Inner side wall of the left leg of a gantry sheet loader. Datum: leg's middle, x toward the machine's middle, y to the rear, z up from the floor.

- Closes a box leg whose opposite wall has its outer face at x = -145. This wall's outer face is at x = 145 over most of its height.
- Stands on a foot plate whose top is z = 16.
- Front and rear walls run from y = -700 and 545 at the foot to y = -125 and 125 at z = 1010, then straight up. They will be cut to follow this wall.
- A joint flange lies on top at z = 2030 and reaches to x = 305. Its innermost beam screws are at x = 273 and need support close by.
- Hanging sheets pass at x = 270, up to z = 1700.
- Load: 6.5 kN down, and 12.5 kN along x at the top when a runaway carriage hits its buffer.
- Indoors; 60 a year.

The wall must close the leg and also reach inward under the flange, without entering the sheets' path.

I cut it from 8 mm S235 and fold it once. It stands straight to z = 1840, above the passing sheets, then leans in by 35° and meets the flange at about x = 270. That puts it in line with the innermost beam screws. A separate haunch box would add plates and seams.

The outline follows the front and rear walls, so the plate covers their edges and the corner seams lie outside, within the welder's reach.

The top edge stays square as the laser cuts it. Its inner corner touches the flange and the outer corner stays 4.6 mm below, which leaves a ready weld groove.

As a plain cantilever, the leg sees 12.5 kN x 2.01 m = 25 kN m at its foot. Even the narrower upper box, 290 x 250 mm with all walls 8 mm, would carry that at 34 MPa.

The part in FreeCAD (millimetres):

```python
"""Left inner plate."""

import math
import FreeCAD as App
import Part
from FreeCAD import Vector

BEAM_D = 250
BEAM_UNDER = 2070
BEAM_FACE = -BEAM_D / 2
LEG_W, LEG_WALL = 290, 8
FOOT_T = 16
FOOT_FRONT = -720
FOOT_REAR = 570
KNEE, FLARES = 1010, {-1: 575, 1: 420}  # how far the leg flares to the front and to the rear
HAUNCH_RUN, HAUNCH_RISE = 135, 190
FLANGE_T = 20
LEG_TOP = BEAM_UNDER - 2 * FLANGE_T


def prism(points, x0, x1):
    """An outline in (y, z), extruded along x."""
    corners = [Vector(x0, y, z) for y, z in points]
    section = Part.Face(Part.makePolygon(corners + corners[:1]))
    return section.extrude(Vector(x1 - x0, 0, 0))


def bent_strip(points, t, r, lean, y0, y1):
    """Sheet folded along y: it rises from the first point, then leans to +x, and lies to the left of the points."""
    foot, fold, tip = [Vector(x, y0, z) for x, z in points]
    centre = fold + Vector(r, 0, -r * math.tan(lean / 2))

    def out(angle, length):
        return Vector(-math.cos(angle), 0, math.sin(angle)) * length

    near = [centre + out(a, r) for a in (0, lean / 2, lean)]
    far = [centre + out(a, r + t) for a in (0, lean / 2, lean)]
    far_foot, far_tip = foot + out(0, t), tip + out(lean, t)
    section = Part.Wire([
        Part.LineSegment(foot, near[0]).toShape(),
        Part.Arc(*near).toShape(),
        Part.LineSegment(near[2], tip).toShape(),
        Part.LineSegment(tip, far_tip).toShape(),
        Part.LineSegment(far_tip, far[2]).toShape(),
        Part.Arc(*reversed(far)).toShape(),
        Part.LineSegment(far[0], far_foot).toShape(),
        Part.LineSegment(far_foot, foot).toShape(),
    ])
    return Part.Face(section).extrude(Vector(0, y1 - y0, 0))


LEG_OUTLINE = [(BEAM_FACE - FLARES[-1], FOOT_T), (FLARES[1] - BEAM_FACE, FOOT_T), (-BEAM_FACE, KNEE), (-BEAM_FACE, LEG_TOP), (BEAM_FACE, LEG_TOP), (BEAM_FACE, KNEE)]
HAUNCH_LEAN = math.atan2(HAUNCH_RUN, HAUNCH_RISE)

t, x, short = LEG_WALL, LEG_W / 2, LEG_WALL * math.sin(HAUNCH_LEAN)
face = [(x, FOOT_T), (x, LEG_TOP - HAUNCH_RISE), (x + HAUNCH_RUN - short * math.tan(HAUNCH_LEAN), LEG_TOP - short)]
part = bent_strip(face, t, t, HAUNCH_LEAN, FOOT_REAR, FOOT_FRONT)

result = part.common(prism(LEG_OUTLINE, -LEG_W, LEG_W))
Part.show(result)
```
